- Two clips keep the body shell on a model buggy. The driver pulls them by hand at every battery change.
- Datum: the post's axis and the axis of its cross hole; x fore and aft.
- Post: 3.4 mm diameter, standing 3 mm out of the shell, with a 1.0 mm cross hole along x.
- The hole's axis is 0.65 mm above the shell, whose own hole is 3.7 mm.
- Round the rear post the shell is flat for 11.5 mm ahead, where it rises toward the roof, and for 20 mm behind.
- Load: 20 N lifting the shell, taken by one clip at worst.
- Must not shake out on landings, and must last many removals.
- Wet grass, mud, cold fingers.
- 40,000 a year.

A bent wire does the whole job: one straight leg goes through the post, and a second leg springs round the outside and holds it there.

Spring steel wire of 0.8 mm passes the 1.0 mm hole and runs 0.25 mm above the shell. In shear on both sides of the post, 20 N gives 20 / (2 × 0.5) = 20 MPa, so stiffness and handling decide the wire, not the load.

The straight leg is 13.1 mm long and ends in an eye of 1.4 mm mean radius, which is both the spring and the end that the fingers pull. The return leg has a hump of 2.15 mm radius, concentric with the post, and the eye is bent 2° further closed than it sits, so that the hump presses on the post. To leave, the dip beside the hump must open by about 0.6 mm to pass the post. The tip flares outward so that the clip finds its way on.

With its eye forward, the clip cannot be pulled straight off the rear post: the leg must travel 7.5 + 1.7 = 9.2 mm to leave the hole, and the eye meets the rising shell after about 4 mm. So the rear clip goes in from behind, with its eye aft, where the eye has 12 mm of flat shell to travel. It is the same clip as the front one, which the program draws with its eye forward, turned half round on its post.

It is bent flat, then zinc-plated and baked, since plating can make spring steel brittle.

CAD program (OpenSCAD, mm):

```openscad
// Body clip, drawn as it sits on the post; its eye is bent 2° further closed.

$fn = 96;

FORE = 180; // the eye points forward on the front post; the rear clip is turned half round
CLIP_WIRE = 0.8;
CLIP_TIP = 7.5;
// [length] runs straight, [turn, radius] bends
CLIP_PATH = [[13.1], [-210, 1.4], [2.5], [75, 1], [-82, 2.15], [77, 1], [3]];

eps = 0.01;

// Lays the wire along +x from the origin, each step starting where the last one ends.
module wire(path, i = 0) {
    if (i < len(path)) {
        step = path[i];
        lap = i < len(path) - 1 ? eps : 0; // runs on into the next step

        if (len(step) > 1) {
            turn = step[0];
            radius = step[1];
            side = sign(turn);

            translate([0, side * radius, 0]) {
                rotate(-90 * side)
                    rotate_extrude(angle = turn + side * lap / radius * 180 / PI)
                        translate([radius, 0])
                            circle(d = CLIP_WIRE);
                rotate(turn)
                    translate([0, -side * radius, 0])
                        wire(path, i + 1);
            }
        } else {
            rotate([0, 90, 0])
                cylinder(h = step[0] + lap, d = CLIP_WIRE);
            translate([step[0], 0, 0])
                wire(path, i + 1);
        }
    }
}

translate([CLIP_TIP, 0, 0])
    rotate(FORE)
        wire(CLIP_PATH);
```
